At the left end of a hub-motor bicycle's rear axle, this piece joins wheel, swingarm, brake and side stand; positions are in mm from the axle, rearward and upward, and depths from the hub's clamping face. The M12 axle has flats 10 mm apart and leaves downward and forward, 60 degrees below the horizontal, with a washer tab 10 mm wide beside it; a slotted chain stay ends at (-67, -6), its 9.53 mm slot reaching forward to (-94, -1), and a 22.2 mm tube falling rearward at 38 degrees ends at (-62, 62). The caliper's M6 screws sit at (-7.3, 87) and (21.4, 44.8) on a face 0.8 mm outboard, and the stand's M6 screws at (-85, -33) and (-45, -33). It takes half of the motor's 55 N m and a brake force of 2.3 kN; 30,000 a year, outdoors, on an aluminium swingarm.

The axle's flats set the thickness. Half the motor's torque, 27.5 N m, bears on half of each 6.6 mm flat. Once the corners have bedded in and the pressure is even, that makes a couple of about 8.3 kN on a 3.3 mm arm. On 9.53 mm plate that is roughly 260 MPa of bearing pressure, only just under the 276 MPa yield of 6061-T6; on 6.35 mm plate it would be 390 MPa, far above it. So I use 9.53 mm plate, which also fits the stay's slot. The axle slot is 10.3 mm wide and runs on beyond the axle, so that the washer's tab shares the torque.

The outline is laser-cut, with a tongue for the stay and a 22.3 mm fork that straddles the round tube, giving weld on both sides. The holes are smaller than the plate is thick, so they are drilled: 6.6 mm for the caliper, and tapped M6 for the stand.

Welding tilts the plate slightly, which would make the brake drag. The caliper's tab is therefore faced 0.8 mm deep after welding.

CAD program (CadQuery, mm):

```python
"""Left rear dropout."""

from math import atan2, cos, degrees, radians, sin, sqrt
import cadquery as cq

INCH = 25.4
REAR_PLATE = 9.53
TYRE_R = 290
WHEELBASE = 1160
REAR_DISC_IN = 14.5
MOUNT_HOLES = [(54, 68.6), (46.2, 18.2)]
REAR_CALIPER_TURN = 43
REAR_MOUNT_IN = 15.3
MOUNT_LAND = 8
BRACKET_Y = 720
RAIL_D = 0.875 * INCH
PIVOT_Z = 350
ARM_DROP = 10
APEX = (146, 188)
HOOP_END = (-62, 62)
SLOT_TURN = -120
STAND_HOLES = [(-85, -33), (-45, -33)]


def turned(x, y, angle):
    a = radians(angle)
    return cq.Vector(x * cos(a) - y * sin(a), x * sin(a) + y * cos(a), 0)


# seen from the side: x runs along the bike, y up
REAR = cq.Vector(WHEELBASE, TYRE_R, 0)
PIVOT = cq.Vector(BRACKET_Y, PIVOT_Z, 0)
HOOP_RUN = REAR + cq.Vector(*HOOP_END, 0) - PIVOT - turned(*APEX, -ARM_DROP)
HOOP_SLOPE = degrees(atan2(HOOP_RUN.y, HOOP_RUN.x))

REAR_MOUNT = [turned(*hole, REAR_CALIPER_TURN) for hole in MOUNT_HOLES]
MOUNT_TAB = cq.Plane(REAR_MOUNT[0], REAR_MOUNT[1] - REAR_MOUNT[0], (0, 0, 1))  # X runs through the caliper's holes; the facing starts at Y = -MOUNT_LAND and runs toward +Y


def axle_slot(play=0):
    """Open-ended slot for the M12 axle, whose flats, 10 apart, lie along it."""
    r = 6 + play / 2
    h = (10 + play) / 2
    x = -sqrt(r**2 - h**2)
    return (
        cq.Workplane("XY")
        .moveTo(80, -h)
        .lineTo(x, -h)
        .threePointArc((-r, 0), (x, h))
        .lineTo(80, h)
        .close()
        .extrude(REAR_PLATE)
        .rotate((0, 0, 0), (0, 0, 1), SLOT_TURN)
    )


corners = [
    (-62, 92), (-91, 57), (-66, 36), (-90, 20), (-96, -18),
    (-95, -45), (-34, -45), (-10, -18), (20, -18), (30.5, 47), (0, 99),
]
outline = cq.Sketch().polygon([*corners, corners[0]]).vertices().fillet(4).reset()

# a fork for the end of the hoop
fork = (
    cq.Workplane("XY")
    .center(-19.5, 0)
    .rect(40, RAIL_D + 0.1)
    .extrude(REAR_PLATE)
    .rotate((0, 0, 0), (0, 0, 1), HOOP_SLOPE)
    .translate((*HOOP_END, 0))
)

caliper_face = (
    cq.Workplane(MOUNT_TAB)
    .center(25.5, 20 - MOUNT_LAND)
    .rect(120, 40)
    .extrude(REAR_MOUNT_IN - REAR_DISC_IN)
)

result = (
    cq.Workplane("XY")
    .placeSketch(outline)
    .extrude(REAR_PLATE)
    .cut(axle_slot(0.3))
    .cut(fork)
    .cut(caliper_face)
    .faces(">Z")
    .workplane(origin=(0, 0, 0))
    .pushPoints(REAR_MOUNT)
    .hole(6.6)
    .faces(">Z")
    .workplane(origin=(0, 0, 0))
    .pushPoints(STAND_HOLES)
    .hole(6)
)
```
